One small connector joins everything in a building set for children from three years, and the truck's front wheels turn on it.

- It fits 9 mm holes in plates 4 mm thick, and blind 9 mm sockets 7, 8.5 and 9.5 mm deep.
- Its longest stack is a 7 mm socket with three plates on top, and it must not stand proud of them.
- Sockets have two nibs 8.85 mm across, 3.65 mm above the floor, or a single nib that reaches 4.25 mm from the axis at 3.9 mm.
- A wheel with a 9.49 mm bore turns on the end that stands out of an 8.5 mm socket.
- A child pushes it in either way round and pulls it out with 5 to 25 N.
- Leaning on the truck's middle puts 17.5 N on the wheel, 16.8 mm from the socket's mouth.
- 350,000 a year.

The longest stack sets the length: 7 + 3 x 4 = 19 mm. Both ends are alike, so it can't go in the wrong way.

It has to squeeze thousands of times without cracking, which suits soft, tough HDPE. The tube is 9.24 mm across when free, so it springs down 0.24 mm in a hole. A slit 1.6 mm wide runs 15.2 mm in from each end, on opposite sides, and lets each head close.

Behind each head of 3.3 mm lies a groove 2.2 mm wide and 8 mm across, which clears every nib. The tips taper to 7.4 mm to find the hole.

Where both slits overlap, the halves bend separately, with about 20 mm³ of section. The wheel's load gives 17.5 x 16.8 / 20 = 15 MPa, below HDPE's yield of about 25. The same lean on one wheel alone would bend it.

The mould parts along the axis, and two pins that meet in the middle core the bore.

The model, in build123d:

```python
"""Plug."""

import math
from build123d import *

HOLE_D = 9  # the building hole, which every plug fits
PLUG_L, PLUG_D, PLUG_BORE = 19, HOLE_D + 0.24, 5.2  # it is slit, and springs down to the hole with about 50 N a mm
PLUG_TIP_D, PLUG_NOSE_D, PLUG_NOSE_L, PLUG_TAPER_L = 7.4, 8.7, 0.7, 2
PLUG_HEAD_L, PLUG_GROOVE_W, PLUG_GROOVE_D = 3.3, 2.2, 8
PLUG_SLIT, PLUG_HINGE_L = 1.6, 3.8
DRAFT = 0.75


def slope(degrees):
    return math.tan(math.radians(degrees))


def turned(profile, mode=Mode.ADD):
    """A body of revolution about z, from (r, z) points."""
    with BuildPart() as body:
        with BuildSketch(Plane.XZ):
            Polygon(*profile, align=None)
        revolve(axis=Axis.Z)
    add(body.part, mode=mode)


end, r = PLUG_L / 2, PLUG_D / 2
groove = end - PLUG_HEAD_L
half = [(r, groove - PLUG_GROOVE_W), (PLUG_GROOVE_D / 2, groove - PLUG_GROOVE_W + 0.2), (PLUG_GROOVE_D / 2, groove - 0.2), (r, groove),
        (r, end - PLUG_TAPER_L), (PLUG_NOSE_D / 2, end - PLUG_NOSE_L), (PLUG_TIP_D / 2, end), (PLUG_BORE / 2, end)]
with BuildPart() as plug:
    turned([*half, (PLUG_BORE / 2 - end * slope(DRAFT), 0), *[(x, -z) for x, z in reversed(half)]])
    for way in (1, -1):  # one slit from each end, on opposite sides, lets the heads spring
        with Locations((way * r, 0, way * PLUG_HINGE_L)):
            Box(PLUG_D - 2, PLUG_SLIT, PLUG_L, mode=Mode.SUBTRACT)

result = plug.part
```
